- Closes the top of a robot's shoulder frame and carries the head's pan drive. Datum: the pan axis, with y toward the back.
- Below: two upright cheeks at x ±144 mm with M6 threads at y ±31 in their top edges.
- A servo hangs underneath with its output on the pan axis. Its four M3 threads are at x ±6, y −28 and −35.
- The neck's hub, 24.8 mm across, turns on the axis and dips into the plate's thickness.
- On top: a bearing housing with a 62 mm flange and four 3.4 mm holes on a 55 mm circle.
- Load: a 2 kg head, 3 N m peak about the axis, and 0.5 kN of pull between the cheeks when both arms are stretched out.
- Made 50 times a year.

The plate ties the cheeks together and holds a light head, so 5 mm of 6061-T6 is enough. It measures 300 × 80 mm, is laser-cut, then drilled, tapped and anodised.

A 28 mm hole lets the neck's hub turn with 1.6 mm of air all round. The bearing housing's flange reaches 31 mm from the axis and covers the inner pair of servo screws. All four are therefore countersunk from above, and the housing lies flat on them. The housing itself is held by M3 threads in the plate.

Two windows of 70 × 40 mm lie to the sides. They leave 40 mm of width, so the pull between the cheeks is 500 / (40 × 5) = 2.5 MPa.

CAD program (CadQuery, mm):

```python
"""Neck plate."""

import cadquery as cq

CLEAR = {2: 2.4, 2.5: 2.9, 3: 3.4, 4: 4.5, 5: 5.5, 6: 6.6, 8: 9, 10: 11}
SERVO_TAPS = [(x, y) for x in (28, 35) for y in (-6, 6)]
PAN_BEARING = (25, 41, 8)
FRAME, FRAME_T, TOP_W, TOP_T, CHEEK_SCREW = (300, 98), 12, 80, 5, 31
PAN_PCD = 55


def neck_plate_outline():
    windows = (
        cq.Workplane("XY")
        .rarray(170, 1, 2, 1)
        .rect(70, 40)
        .extrude(TOP_T)
        .edges("|Z")
        .fillet(12)
    )
    return (
        cq.Workplane("XY")
        .rect(FRAME[0], TOP_W)
        .extrude(TOP_T)
        .edges("|Z")
        .fillet(3)
        .faces(">Z")
        .workplane(origin=(0, 0, TOP_T))
        .hole(PAN_BEARING[0] + 3)
        .cut(windows)
    )


def neck_plate_holes(plate):
    top = (0, 0, TOP_T)
    return (
        plate
        .faces(">Z").workplane(origin=top)
        .rect(FRAME[0] - FRAME_T, 2 * CHEEK_SCREW, forConstruction=True)
        .vertices()
        .hole(CLEAR[6])
        .faces(">Z").workplane(origin=top)
        .polarArray(PAN_PCD / 2, 45, 360, 4)
        .hole(3)
        .faces(">Z").workplane(origin=top)
        .pushPoints([(y, -x) for x, y in SERVO_TAPS])
        .cskHole(CLEAR[3], 7, 90)
    )


result = neck_plate_holes(neck_plate_outline())
```
